To lock or free a folding shovel, the user turns this grip by hand, gloved or bare, down to −20 °C. Datum: the front face of the steel locking ring that it drives; x runs back along the handle.

- The ring has a flange, 33.5 mm across, to x = 11. Behind it is a hexagonal sleeve to x = 28, 25 mm across flats, with corners turned to 27 mm.
- Behind the sleeve the grip must shield the thread. A 20 × 3 O-ring, on a 20.2 mm seat, must drag inside it. The O-ring sits at x = 37 when locked and x = 32 when free.
- A 23 mm steel tube follows behind and must pass inside.
- Largest diameter: 38 mm, to clear the folded blade.
- Torque: 4 N·m. It must never come off the ring.
- Wet, muddy hands. 100,000 a year.

Cold hands rule out bare metal, so the grip is phenolic, compression moulded on its own and glued to the sleeve with epoxy. The hexagonal bore carries the torque; the glue, in a gap of at least 0.1 mm, only has to keep the grip in place.

It is 31 mm long and grows from 35 to 36.5 mm across. This taper lets the 20 shallow flutes, 0.6 mm deep, leave the mould along their length. The bores have 0.6° of draft as well.

Behind the hexagon a round skirt, 25 mm in bore at its mouth, reaches x = 42. It covers the O-ring in both positions, squeezes its cord by about 22 % when locked, and clears the tube by 1 mm all round. The mouth is rounded by 1 mm so that it slides over the O-ring without cutting it. Walls stay between about 3 and 6 mm, for even curing. The back edge has a 2.5 mm chamfer.

The model, in CadQuery:

```python
"""Nut."""

import math

import cadquery as cq

RING_L = 11
SLEEVE_D, SLEEVE_AF, SLEEVE_END = 27, 25, 28  # the ring's hexagonal sleeve inside the nut
GLUE_GAP, BORE_DRAFT, END_PLAY = 0.1, 0.6, 0.5  # of the nut on the sleeve
NUT_L, NUT_FRONT_D, NUT_BACK_D, NUT_CHAMFER = 42, 35, 36.5, 2.5
SKIRT_BORE, SKIRT_R = 25, 1
FLUTES, FLUTE_R, FLUTE_DEEP = 20, 4, 0.6


def sleeve_section(grow=0):
    """A hexagon with its corners taken off."""
    r = (SLEEVE_AF / 2 + grow) / math.cos(math.radians(30))
    corners = [(r * math.cos(math.radians(60 * k)), r * math.sin(math.radians(60 * k))) for k in range(6)]
    return cq.Sketch().polygon(corners + corners[:1]).circle(SLEEVE_D / 2 + grow, mode="i")


draft = math.tan(math.radians(BORE_DRAFT))
front, back = cq.Vector(RING_L, NUT_FRONT_D / 2), cq.Vector(NUT_L, NUT_BACK_D / 2)

# the skirt covers the thread and runs on the O-ring
bore_front = cq.Vector(RING_L, SKIRT_BORE / 2 - (NUT_L - RING_L) * draft)
bore_back = cq.Vector(NUT_L, SKIRT_BORE / 2)
half = (
    cq.Sketch()
    .polygon([bore_front, bore_back, back, front, bore_front])
    .vertices(">Y")
    .chamfer(NUT_CHAMFER)
    .reset()
)
nut = cq.Workplane("XY").placeSketch(half).revolve(360, (0, 0, 0), (1, 0, 0))

flute_centre = (front + back) / 2 + cq.Vector(0, FLUTE_R - FLUTE_DEEP)
flute = (
    cq.Workplane(cq.Plane(origin=flute_centre, xDir=(0, 0, 1), normal=back - front))
    .circle(FLUTE_R)
    .extrude(NUT_L / 2, both=True)
)
for k in range(FLUTES):
    nut = nut.cut(flute.rotate((0, 0, 0), (1, 0, 0), (k + 0.5) * 360 / FLUTES))

sleeve_bore = (
    cq.Workplane("YZ", origin=(END_PLAY, 0, 0))
    .placeSketch(
        sleeve_section(GLUE_GAP + SLEEVE_END * draft),
        sleeve_section(GLUE_GAP).moved(cq.Location(cq.Vector(0, 0, SLEEVE_END))),
    )
    .loft(ruled=True)
)
nut = nut.cut(sleeve_bore)
nut = nut.faces(">X").edges(cq.selectors.RadiusNthSelector(0)).fillet(SKIRT_R)

result = nut
```
